A housing must carry a mower's cutting motor, shaft down, and keep grass and water off it while it rises and falls with the cutting height. From the motor's mounting face and the spindle's axis, the motor is 60 mm across and 62 high with a 22 × 2 mm spigot and four M4 threads at 22 mm radius, a shaft seal of 8 × 16 × 5 mm goes below, a guard plate with a 22.4 mm hole hangs 14 mm down on four screws at 27.5 mm radius, and a rubber sleeve grips a 69.5 mm round seat between 4.5 and 13 mm down. Two arms, 40 mm wide, hold it on 8 mm pins 44 mm ahead, 53 and 78 mm up, a balance spring hooks on 44 mm ahead, 34 mm to the left and 65.5 mm up, and a cover leaves 88 mm above the face; the whole unit weighs 10 N, and 20,000 are needed a year.

The weight hangs 44 mm from pins that are 25 mm apart, so they see 10 × 44 / 25 = 18 N as a pair. That is little, but the pins must stay parallel and tight, so I use PA6-GF30.

The cup has 3 mm walls and a 4 mm floor and is open at the top, on the dry side. Two cheeks taper for draft, from 4.3 mm thick at the rim to 3.4 mm at their foot. They stand clear of the arms on each side, by 0.2 mm at the rim and 0.6 mm at the foot, and the pins are pressed into them. A peg with a horn at its tip keeps the spring's hook on.

Water can creep up the motor's screws. A groove 1.55 mm deep runs round them in the floor, for a 2 mm O-ring under the motor's face.

Below the floor a nose holds the shaft seal and centres the guard. Round it stand the guard's four bosses, joined by ribs, and outside them a skirt for the sleeve. A notch in the rim lets the lead out. One slide cores the pin holes.

The model, in CadQuery:

```python
"""Motor cup. x forward, y left, z up; the spindle's axis is at x = 206, y = 0 and the motor's mounting face at z = 80."""

import math
import cadquery as cq

DISC_X = 206
CUT_Z = 45
WALL = 3
DRAFT, PIN_DRAFT = 1, 0.6
BOSS = 8
PILOT = 3.2
CLEAR = 4.5


def tan(degrees):
    return math.tan(math.radians(degrees))


def outline(corners):
    """A sketch through corners (x, y) or (x, y, radius)."""
    points = [c[:2] for c in corners]
    sketch = cq.Sketch().polygon([*points, points[0]])
    for x, y, r in [c for c in corners if c[2:]]:
        sketch = sketch.reset().vertices(cq.selectors.NearestToPointSelector((x, y, 0))).fillet(r)
    return sketch.reset()


def oblong(length, width, r):
    return cq.Sketch().rect(length, width).vertices().fillet(r).reset()


def peg(at, d, high, way):
    """A boss or core pin, d across at its root and narrowing along way."""
    return cq.Workplane(obj=cq.Solid.makeCone(d / 2, d / 2 - high * tan(PIN_DRAFT), high, cq.Vector(*at), cq.Vector(*way)))


def turned(corners):
    """A profile (r, z), revolved about the spindle's axis."""
    return cq.Workplane("XZ", origin=(DISC_X, 0, 0)).placeSketch(outline(corners)).revolve(360, (0, 0, 0), (0, 1, 0))


PIN_D = 8
GUARD_Z = CUT_Z + 18
CUP_R, CUP_Z, CUP_FLOOR, CUP_TOP, CUP_NOTCH = 35.8, GUARD_Z + WALL, 76, 166, 151
CUTTER_Z = CUP_FLOOR + 4
CUTTER_SEAL = 52
GUARD_SCREWS = [(DISC_X + 27.5, 0), (DISC_X, 27.5), (DISC_X - 27.5, 0), (DISC_X, -27.5)]
CUP_PIVOT_X = 250
PIVOTS_Z = (133, 158)
CHEEK_Y = (20.2, 24.5)
SPRING_PEG_Z, SPRING_Y, SPRING_HORN = 145.5, 34, 5

low, high = PIVOTS_Z

# the motor's screws lie under the floor, between the nose that holds the seal and the skirt that the bellows is clamped on
cup = turned([
    (0, CUP_Z - 3.5), (10.9, CUP_Z - 3.5), (11.1, CUP_FLOOR, 1), (CUP_R - 3.9, CUP_FLOOR),
    (CUP_R - 3.7, CUP_Z + 1), (CUP_R - 1.05, CUP_Z + 1, 0.5), (CUP_R, CUP_TOP), (0, CUP_TOP),
])
for x, y in GUARD_SCREWS:
    cup = cup.union(peg((x, y, CUP_FLOOR + 1), BOSS + 0.3, CUP_FLOOR + 1 - CUP_Z, (0, 0, -1)))
ribs = (
    cq.Workplane("XY", origin=(DISC_X, 0, CUP_FLOOR + 1))
    .polarArray((10 + CUP_R - 3) / 2, 0, 360, 4)
    .rect(CUP_R - 3 - 10, 2.2)
    .extrude(-(CUP_FLOOR + 1 - (CUP_Z + 2)), taper=PIN_DRAFT)
)
cup = cup.union(ribs)

# two cheeks for the float arms
cheek = (
    cq.Workplane("XZ")
    .placeSketch(outline([
        (DISC_X + 20, CUP_TOP), (CUP_PIVOT_X + 8.5, CUP_TOP),
        (CUP_PIVOT_X + 8, low - 8.5, 7), (DISC_X + 20, low - 8.5),
    ]))
    .extrude(-40)
    .intersect(
        cq.Workplane("XY", origin=(245, sum(CHEEK_Y) / 2, CUP_TOP + 1))
        .rect(50, CHEEK_Y[1] - CHEEK_Y[0])
        .extrude(-(CUP_TOP + 1 - 120), taper=PIN_DRAFT)
    )
)
cup = cup.union(cheek).union(cheek.mirror("XZ"))

# a horn at the spring peg's tip keeps the spring's hook on
spring_peg = peg((CUP_PIVOT_X, CHEEK_Y[0] + 2, SPRING_PEG_Z), 5.4, SPRING_Y + 6 - (CHEEK_Y[0] + 2), (0, 1, 0))
horn = (
    cq.Workplane("XY", origin=(CUP_PIVOT_X, SPRING_Y + 4.5, SPRING_PEG_Z))
    .placeSketch(oblong(4, 2.6, 0.8))
    .extrude(-SPRING_HORN, taper=DRAFT)
)
cup = cup.union(spring_peg.union(horn))

cup = cup.cut(turned([
    (0, CUP_Z - 3.5), (7.97, CUP_Z - 3.5), (7.97, CUP_Z + 1.5), (7.2, CUP_Z + 1.5),
    (7.35, CUTTER_Z - 2.1), (11.05, CUTTER_Z - 2.1), (11.05, CUTTER_Z),
    *[(CUTTER_SEAL / 2 + r, CUTTER_Z - deep) for r, deep in ((-0.3, 0), (-0.25, 1.55), (2.25, 1.55), (2.3, 0))],
    (CUP_R - 4, CUTTER_Z, 1), (CUP_R - WALL, CUP_TOP), (0, CUP_TOP),
]))

cup_pin_holes = (
    cq.Workplane("XZ")
    .pushPoints([(CUP_PIVOT_X, z) for z in PIVOTS_Z])
    .circle((PIN_D - 0.05) / 2)
    .extrude(30, both=True)
)
cutter_screws = (
    cq.Workplane("XY", origin=(DISC_X, 0, CUP_FLOOR))
    .polarArray(22, 45, 360, 4)
    .circle(CLEAR / 2)
    .extrude(CUTTER_Z - CUP_FLOOR)
)
cup = cup.cut(cup_pin_holes).cut(cutter_screws)

# cored holes for thread-forming screws, PILOT across at half their depth
deep = CUP_FLOOR + 0.5 - CUP_Z
for x, y in GUARD_SCREWS:
    cup = cup.cut(peg((x, y, CUP_Z), PILOT + deep * tan(PIN_DRAFT), deep, (0, 0, 1)))

cup_notch = (
    cq.Workplane("XY", origin=(DISC_X - CUP_R, 0, CUP_TOP))
    .placeSketch(oblong(14, 9, 1))
    .extrude(-(CUP_TOP - CUP_NOTCH), taper=DRAFT)
)
result = cup.cut(cup_notch)
```
